- Grips the earth pin of a plain mains inlet so that a connector can't be pulled off. It must let the pin in freely, and let go when swung square.
- Pin: 6 x 2 mm metal, possibly greased (friction about 0.1).
- Datum: the fulcrum, the rear edge of a plastic bridge, 8 mm from the pin's centre.
- The bridge stands between two walls 4.5 mm apart, which reach 3.3 mm from the fulcrum toward the pin. Behind the bridge is a gap of 1.6 mm.
- Beyond the walls there is room 13.2 mm wide, as far as 12.5 mm from the fulcrum.
- A spring pushes the plate forward, 3 mm from the fulcrum, with 3 to 4 N.
- A release bar meets it 10.3 mm or more from the fulcrum, and moves 3 mm.
- Pull on the pin: 100 N.
- Quantity: 200,000 a year.

I let the pull do the gripping: a tilted plate whose window edges bite the pin harder as it is dragged. It is 420 stainless steel, stamped 1 mm thick and hardened. It isn't tumbled, so the edges stay sharp.

The window is 6.6 x 2.1 mm. Square, it clears the pin by 0.1 mm in all; at about 5° it bites. The biting edges are then 1.19 mm apart along the pin, so the plate holds from a friction of 1.19 / (2 x 8) = 0.074, just under that of a greased pin.

The free edge is 12.2 mm from the fulcrum, so the bar's 3 mm covers a rest tilt of 14°. A 4.1 mm neck passes between the walls, and a 1.5 mm heel keeps it under the bridge.

Outside, the plate is 12.8 mm wide, which leaves 3.1 mm webs beside the window. At 100 N they see at most 770 MPa, hence the hardening.

The part in CadQuery (millimetres):

```python
"""Lock plate. Flat, with its fulcrum on the x axis. Tilted, two edges of its window bite the earth pin, and a pull tilts it further."""

import cadquery as cq

PIN_W = 6
PIN_T = 2
PLATE_W, PLATE_L, PLATE_T, NECK_W, NECK_L, HEEL_L = 12.8, 12.2, 1, 4.1, 3.5, 1.5
PLATE_WINDOW, LEVER = (PIN_W + 0.6, PIN_T + 0.1, 0.3), 8
FROM_Y = (True, False, False)

window_w, window_l, window_r = PLATE_WINDOW
window = (
    cq.Workplane("XY", origin=(0, LEVER, 0))
    .rect(window_w, window_l)
    .extrude(PLATE_T)
    .edges("|Z")
    .fillet(window_r)
)

neck = cq.Workplane("XY", origin=(0, -HEEL_L, 0)).box(
    NECK_W, HEEL_L + NECK_L, PLATE_T, centered=FROM_Y
)

plate = (
    cq.Workplane("XY", origin=(0, NECK_L, 0))
    .box(PLATE_W, PLATE_L - NECK_L, PLATE_T, centered=FROM_Y)
    .union(neck)
    .edges("|Z")
    .fillet(PLATE_T / 2)
    .cut(window)
)

result = plate
```
